A robot's forearm sits on this bracket, which hinges on the upper arm and is tilted by a rear link. From the elbow axis, x forward, y up, z from the middle: the forearm's flat underside lies at y = 28, with M5 threads at x = −103, −36 and 34 and 5 mm dowel holes at x = −68, all at z = ±40; the arm's eye, 26 mm in radius, fills z = −15 to 33; the hinge shaft is 19.98 mm at both ends, and its cap has six M4 screws on a 42 mm circle at z = 46; the link's head, 21 mm in radius, swings at z = −33 to −16 round a pin with a 16.04 mm seat at (−87.8, −6.1), held from the negative side. The link pulls with up to 2.4 kN, and 12 brackets are needed a year.

Arm and link fill the middle to 33 mm on both sides, so two 12 mm walls stand from 34 to 46 mm. They are milled from one 6061-T6 block. The 20 mm hinge holes are reamed through both walls while the block is solid, which keeps them in line; then the fork is opened.

A 10 mm web joins the walls at the rear. Its underside is at y = 18, 3 mm above the link's head. In front there is no web, as the arm's eye reaches y = 26.

Only the far wall has a lobe for the link's pin, 15 mm in radius. Its hole sees 2.4 kN / (16 × 12) = 12.5 N/mm² on average. But the link pulls 15.5 mm from the wall's middle, and this tilt adds 6 × 2.4 kN × 15.5 / (16 × 12²) = 97 N/mm² at the hole's edge. The sum, 109 N/mm², is well under the 240 N/mm² at which 6061-T6 yields. The rear screw's counterbore cuts into the lobe and leaves 2.5 mm beside the hole at mid-wall, where the tilt adds nothing. The hinge lugs are 27 mm in radius, to hold the cap's M4 threads.

The forearm's screws go up through the walls in deep counterbores that leave 10 mm under each head, so short M5 × 20 screws serve.

The model, in FreeCAD:

```python
"""Elbow bracket."""

import math

import FreeCAD as App
import Part
from FreeCAD import Vector

CRANK_LENGTH = 88
CRANK_DROP = 4  # degrees by which the parallelogram's short sides hang below the forearm's line
LEAD = 0.5  # lead-in chamfer of bores, spigots and shaft ends
UNDER = 0.02  # comes off the hole for a standard pin or a bearing that is pressed in
CLEARANCE = {2.5: 2.9, 3: 3.4, 4: 4.5, 5: 5.5, 6: 6.6, 8: 9}
COUNTERBORE = {3: 6.5, 4: 8, 5: 9.5, 6: 11}
DRILL_POINT = 140
OVERRUN = 1  # by which cutters run out of the metal
ELBOW_CIRCLE = 42
ELBOW_SEAT = 20
PIN_SEAT = 16
PIN_LOBE_R = 15
BRACKET_IN, BRACKET_OUT, BRACKET_TOP, BRACKET_X, BRACKET_LUG_R = 34, 46, 28, (-113, 52), 27
BRACKET_WEB, BRACKET_SCREWS, BRACKET_DOWEL = (10, -44), (-103, -36, 34), -68


def polar(radius, angle):
    return radius * math.cos(math.radians(angle)), radius * math.sin(math.radians(angle))


def belt(*circles):
    """An outline of tangents and arcs round circles (x, y, r), anticlockwise; a negative r is an inside corner, and 0 a sharp one."""
    following = circles[1:] + circles[:1]
    ways = [math.atan2(b[1] - a[1], b[0] - a[0]) - math.asin((b[2] - a[2]) / math.dist(a[:2], b[:2])) for a, b in zip(circles, following)]

    def touch(c, way):
        return Vector(c[0] + c[2] * math.sin(way), c[1] - c[2] * math.cos(way), 0)

    edges = []
    for circle, after, come, go in zip(circles, following, ways[-1:] + ways, ways):
        if circle[2]:
            turn = (go - come) % math.tau if circle[2] > 0 else -((come - go) % math.tau)
            edges.append(Part.Arc(touch(circle, come), touch(circle, come + turn / 2), touch(circle, go)).toShape())
        edges.append(Part.LineSegment(touch(circle, go), touch(after, go)).toShape())
    return Part.Face(Part.Wire(edges))


def slab(outline, start, end):
    """Extrudes an outline between two heights."""
    return outline.translated(Vector(0, 0, start)).extrude(Vector(0, 0, end - start))


def holes(places, out, *corners):
    """Cutters for equal holes; each place lies on the face, out points out of the metal.

    The corners (radius, height) run from the rim to the hole's end on its axis.
    """
    points = [Vector(0, 0, 0)] + [Vector(r, 0, z) for r, z in corners] + [Vector(0, 0, 0)]
    cutter = Part.Face(Part.makePolygon(points)).revolve(Vector(0, 0, 0), Vector(0, 0, 1), 360)
    turn = App.Rotation(Vector(0, 0, 1), out)
    return [cutter.transformed(App.Placement(place, turn).toMatrix()) for place in places]


def clear(places, out, screw, depth, sunk):
    r, wide = CLEARANCE[screw] / 2, COUNTERBORE[screw] / 2
    end = -depth - OVERRUN
    return holes(places, out, (wide, 0), (wide, -sunk), (r, -sunk), (r, end), (0, end))


def reamed_through(places, out, d, depth):
    r, end = d / 2, -depth - OVERRUN
    return holes(places, out, (r + LEAD, 0), (r, -LEAD), (r, end), (0, end))


def reamed_blind(places, out, d, depth):
    r = d / 2
    pilot, drilled = round(d - 0.2, 1) / 2, depth + 1
    point = pilot / math.tan(math.radians(DRILL_POINT / 2))
    return holes(places, out, (r + LEAD, 0), (r, -LEAD), (r, -depth), (pilot, -depth), (pilot, -drilled), (0, -drilled - point))


def tapped_through(places, out, screw, depth):
    r, end = screw / 2, -depth - OVERRUN
    return holes(places, out, (r, 0), (r, end), (0, end))


def bolt_circle(diameter, count, start=0):
    return [polar(diameter / 2, start + 360 * k / count) for k in range(count)]


NEAR, FAR = 1, -1
LINK_PIVOT = polar(CRANK_LENGTH, 180 + CRANK_DROP)
BRACKET_MIDDLE = (BRACKET_IN + BRACKET_OUT) / 2
BRACKET_LOW = -BRACKET_LUG_R
BRACKET_BOLTS = [Vector(x, BRACKET_LOW, side * BRACKET_MIDDLE) for side in (-1, 1) for x in BRACKET_SCREWS]
BRACKET_DOWELS = [Vector(BRACKET_DOWEL, BRACKET_TOP, side * BRACKET_MIDDLE) for side in (-1, 1)]
ELBOW_BOLTS = [Vector(x, y, BRACKET_OUT) for x, y in bolt_circle(ELBOW_CIRCLE, 6, 30)]
BRACKET_HOLES = {"box": clear(BRACKET_BOLTS, Vector(0, -1, 0), 5, BRACKET_TOP - BRACKET_LOW, BRACKET_TOP - BRACKET_LOW - BRACKET_WEB[0]),
                 "dowels": reamed_blind(BRACKET_DOWELS, Vector(0, 1, 0), 5 - UNDER, 8),
                 "elbow": reamed_through([Vector(0, 0, BRACKET_OUT)], Vector(0, 0, 1), ELBOW_SEAT, 2 * BRACKET_OUT),
                 "cap": tapped_through(ELBOW_BOLTS, Vector(0, 0, 1), 4, BRACKET_OUT - BRACKET_IN),
                 "pin": reamed_through([Vector(*LINK_PIVOT, -BRACKET_OUT)], Vector(0, 0, -1), PIN_SEAT, BRACKET_OUT - BRACKET_IN)}


def bracket_outline(side):
    """The far wall has a lobe for the link's pin."""
    rear, front = BRACKET_X
    lower = [(-66, 8, 8), (-52, -9, -12)] if side == NEAR else [(rear + 4, BRACKET_TOP - 13, 4), (rear + 4, 4, -6.5), (*LINK_PIVOT, PIN_LOBE_R), (-58, -9, -12)]
    return belt((rear + 6, BRACKET_TOP - 2, 2), (rear + 9, BRACKET_TOP - 9, 9), *lower, (-36, -5.5, -8.5), (0, 0, BRACKET_LUG_R), (front, BRACKET_TOP, 0))


def bracket_opening():
    """The web ends where the arm's eye swings."""
    x = BRACKET_WEB[1]
    opening = Part.makeBox(BRACKET_X[1] + 10 - x, BRACKET_TOP + OVERRUN, 2 * BRACKET_IN, Vector(x, 0, -BRACKET_IN))
    corners = [e for e in opening.Edges if e.CenterOfMass.x < x + 0.01 and abs(e.CenterOfMass.z) > BRACKET_IN - 0.01]
    return opening.makeFillet(9, corners)


bracket = slab(bracket_outline(NEAR), 0, BRACKET_OUT).fuse(slab(bracket_outline(FAR), -BRACKET_OUT, 0))
inside = Part.makeBox(BRACKET_X[1] - BRACKET_X[0] + 2 * OVERRUN,
                      BRACKET_TOP - BRACKET_WEB[0] - BRACKET_LOW + OVERRUN,
                      2 * BRACKET_IN,
                      Vector(BRACKET_X[0] - OVERRUN, BRACKET_LOW - OVERRUN, -BRACKET_IN))
bracket = bracket.cut(inside).cut(bracket_opening()).removeSplitter()
for cutters in BRACKET_HOLES.values():
    bracket = bracket.cut(cutters)

result = bracket
Part.show(result)
```
